This piece joins a stepper motor to the end of a small linear stage. The datum is the drive axis where it crosses the end of the stage's base.

The base's end is 60 wide and reaches from 39 to 19 below the axis. It has M4 threads, 12.5 deep, at 0 and ±20 across, 29 below. Two 12 h6 guide shafts, at ±18.5 level with the axis, stick out 4.85 past it. They set the piece's position, and must stay in place when it is taken off for service.

The motor's face lies 10 mm out from the base. It is NEMA 17: a pilot of 22, 2 high, and four M3 threads 4.5 deep on a 31 square. A coupling of 20 diameter, already on the motor's shaft, reaches 1.55 past the base's end and must pass through. The motor weighs 0.35 kg and gives 0.48 N m; no thrust arrives here.

The floor is 39 below the axis, and only the base may touch it. There is room for 35 to each side and 31 above. Yearly need: 1,000.

The 10 mm between motor and base sets the thickness. The plate is milled from 6061-T6, 60 wide and 59.7 tall, and its lower edge stops 0.3 above the floor.

The shafts locate it, in two blind pockets of 12.01, 5 deep. They are a close fit left dry, so the plate pulls off. They are bored in one set-up with the 22 mm pilot bore, which puts the motor on the drive axis. That bore goes right through and leaves 1 mm round the coupling. About 1.5 mm of wall remains between bore and pockets.

The base screws are sunk 5 in the outer face, in clearance holes of 4.5, so that they don't fight the shafts. The motor's screws enter from the inner face, in 6.5 sinks 4 deep. With 6 mm left under the heads, an M3 × 10 enters the motor by 4 of its 4.5 mm. The plate has no spare holes round the pilot bore. Four of 5 mm on a 20 square would serve nothing, as the motor covers them. They would leave only 0.64 mm of wall to the pilot bore, and 0.34 at its chamfer, which is too thin beside a bore that must locate the motor.

CAD program (CadQuery, mm):

```python
"""Motor plate. Origin: on the screw's axis in the inner face. The outer face takes a NEMA 17 motor."""

import cadquery as cq

WIDTH = 60
AXIS_HEIGHT = 39  # screw and shafts above the floor
SHAFT_SPACING = 37
LEAD_IN = 0.3  # chamfer at the mouth of seats and threads
CLEARANCE = {3: 3.4, 4: 4.5}
M3, M4 = 3, 4
CELL = 20
CELLS = 3
PLATE_T = 10
PLATE_CORNER = 3
PLATE_LIFT = 0.3  # the base alone seats on the bench, whatever the profile's height
MOTOR_PLATE_H = 60
FRAME_SINK_D = 8
FRAME_SINK = 5
POCKET_D = 12.01  # close location fit, by which the shafts set the plate; left dry, so that it comes off
POCKET_DEPTH = 5
PILOT_BORE = 22  # NEMA 17 pilot, H7
MOTOR_HOLE_PITCH = 31  # NEMA 17 hole square
MOTOR_SINK_D = 6.5
MOTOR_SINK = 4
SHAFTS = [(side * SHAFT_SPACING / 2, 0) for side in (-1, 1)]
CORES = [((k - (CELLS - 1) / 2) * CELL, CELL / 2 - AXIS_HEIGHT) for k in range(CELLS)]
MOTOR_HOLES = [(a * MOTOR_HOLE_PITCH / 2, b * MOTOR_HOLE_PITCH / 2) for a, b in ((-1, -1), (1, -1), (1, 1), (-1, 1))]


def facing_back(z):
    """A face at z that looks toward the motor."""
    return cq.Workplane(cq.Plane(origin=(0, 0, z), xDir=(-1, 0, 0), normal=(0, 0, -1)))


def seat(d, depth, lead_in=LEAD_IN):
    """The room of a flat-bottomed hole with a chamfered mouth, from z = 0 down."""
    return (
        cq.Workplane("XZ")
        .polyline([(0, 0), (0, -depth), (d / 2, -depth), (d / 2, -lead_in), (d / 2 + lead_in, 0)])
        .close()
        .revolve(360, (0, 0), (0, 1))
    )


def plate_outline(height):
    """Corners of a plate whose top is at this height above the floor, clockwise from the lower left, from the screw's axis."""
    top = height - AXIS_HEIGHT
    left = [(-WIDTH / 2, PLATE_LIFT - AXIS_HEIGHT), (-WIDTH / 2, top - PLATE_CORNER), (-WIDTH / 2 + PLATE_CORNER, top)]
    return left + [(-x, y) for x, y in left[::-1]]


def plate_blank(height):
    """The plate before the cuts for the motor: outline, shaft pockets in the inner face at z = 0, and sunk screws from the outer face."""
    pocket = seat(POCKET_D, POCKET_DEPTH).val()
    pockets = cq.Workplane("XY").pushPoints(SHAFTS).eachpoint(lambda loc: pocket.moved(loc))
    return (
        cq.Workplane("XY")
        .polyline(plate_outline(height))
        .close()
        .extrude(-PLATE_T)
        .cut(pockets)
        .copyWorkplane(facing_back(-PLATE_T))
        .pushPoints(CORES)
        .cboreHole(CLEARANCE[M4], FRAME_SINK_D, FRAME_SINK, PLATE_T)
    )


blank, pilot = plate_blank(MOTOR_PLATE_H), seat(PILOT_BORE, PLATE_T)
result = (
    blank
    .cut(pilot.rotate((0, 0, 0), (0, 1, 0), 180).translate((0, 0, -PLATE_T)))
    .copyWorkplane(cq.Workplane("XY"))
    .pushPoints(MOTOR_HOLES)
    .cboreHole(CLEARANCE[M3], MOTOR_SINK_D, MOTOR_SINK, PLATE_T)
)
```
